Each table axis of a die-sinking machine is wound by a handwheel on a ball screw. A graduated dial on the wheel's hub shows small moves.

- One turn of the wheel moves the table 5 mm. One division must show 0.05 mm.
- The hub is 40 mm in diameter and 30 mm long, and ends at the wheel's shoulder, which is the datum.
- A fixed index line lies on a face 58 mm from the axis. That face ends 32 mm from the shoulder.
- The user sets the dial to zero at any angle, then locks it to the hub.
- An M6 set screw in the hub, 15 mm from the shoulder, holds the wheel on its shaft. It is fitted and tightened from outside with the dial in place.
- The dial must turn clear of the index face.
- Oily hands, oil mist, 10 to 35 °C.
- 400 a year, two to a machine.

With 5 mm of travel a turn, 100 divisions give 0.05 mm each. The rim is 116 mm across, level with the index face, so line and ticks meet without a step. It spaces the ticks 3.6 mm apart (π x 116 / 100).

The short ticks are grooves 0.2 mm deep and 4.5 mm long. Every tenth is wider, 0.3 mm deep and 9 mm long, and marks 0.5 mm. All start at the edge next to the index.

The body is a plain ring turned from aluminium, which keeps so thick a ring to about 0.75 kg. Its 40.05 mm bore turns freely on the hub for zeroing. At 30 mm wide it fills the hub and stays 2 mm clear of the index face.

Two radial holes run through the ring. The M6 thread, 7 mm from the shoulder, takes the set screw that locks the dial. The 6.6 mm hole, a quarter turn away at mid-width, lets the wheel's own M6 screw and its key pass through.

The two holes are not in line, so that the dial locks at every angle. With both screws 15 mm from the shoulder, within about 14° either side of the wheel's screw the 4 mm tip of the locking screw would meet that screw's 6 mm hole in the hub (sin 14.5° = (3 + 2) / 20). There it could slip in, shift the zero and spoil the thread. At 7 mm from the shoulder, the M6 thread leaves 2 mm of whole hub between the screw's path and the hole (15 - 7 - 3 - 3).

CAD program (CadQuery, mm):

```python
"""Feed dial. z = 0 is the edge next to the index; the wheel's shoulder is at z = 30."""

import cadquery as cq

CLEARANCE = {3: 3.4, 4: 4.5, 5: 5.5, 6: 6.6, 8: 9, 10: 11, 12: 13.5, 16: 17.5}
WHEEL_HUB = 40
DIAL_D = 116
DIAL_W = 30
DIAL_LOCK_Z = DIAL_W - 7  # the locking screw passes beside the hole of the wheel's set screw in the hub
DIAL_TICKS = ((100, 1, 0.2, 4.5), (10, 2, 0.3, 9))  # count, cutter, depth and length: 0.05 mm a short tick, 0.5 a long one

dial = cq.Workplane("XY").circle(DIAL_D / 2).circle((WHEEL_HUB + 0.05) / 2).extrude(DIAL_W)

for count, cutter, depth, length in DIAL_TICKS:
    ticks = (
        cq.Workplane("XY")
        .polarArray((DIAL_D + cutter) / 2 - depth, 0, 360, count)
        .circle(cutter / 2)
        .extrude(length)
    )
    dial = dial.cut(ticks)

dial = dial.cut(cq.Workplane("XZ", origin=(0, 0, DIAL_LOCK_Z)).circle(6 / 2).extrude(-DIAL_D / 2))
dial = dial.cut(
    cq.Workplane("YZ", origin=(0, 0, DIAL_W / 2)).circle(CLEARANCE[6] / 2).extrude(DIAL_D / 2)
)  # a key reaches the wheel's set screw

result = dial
```
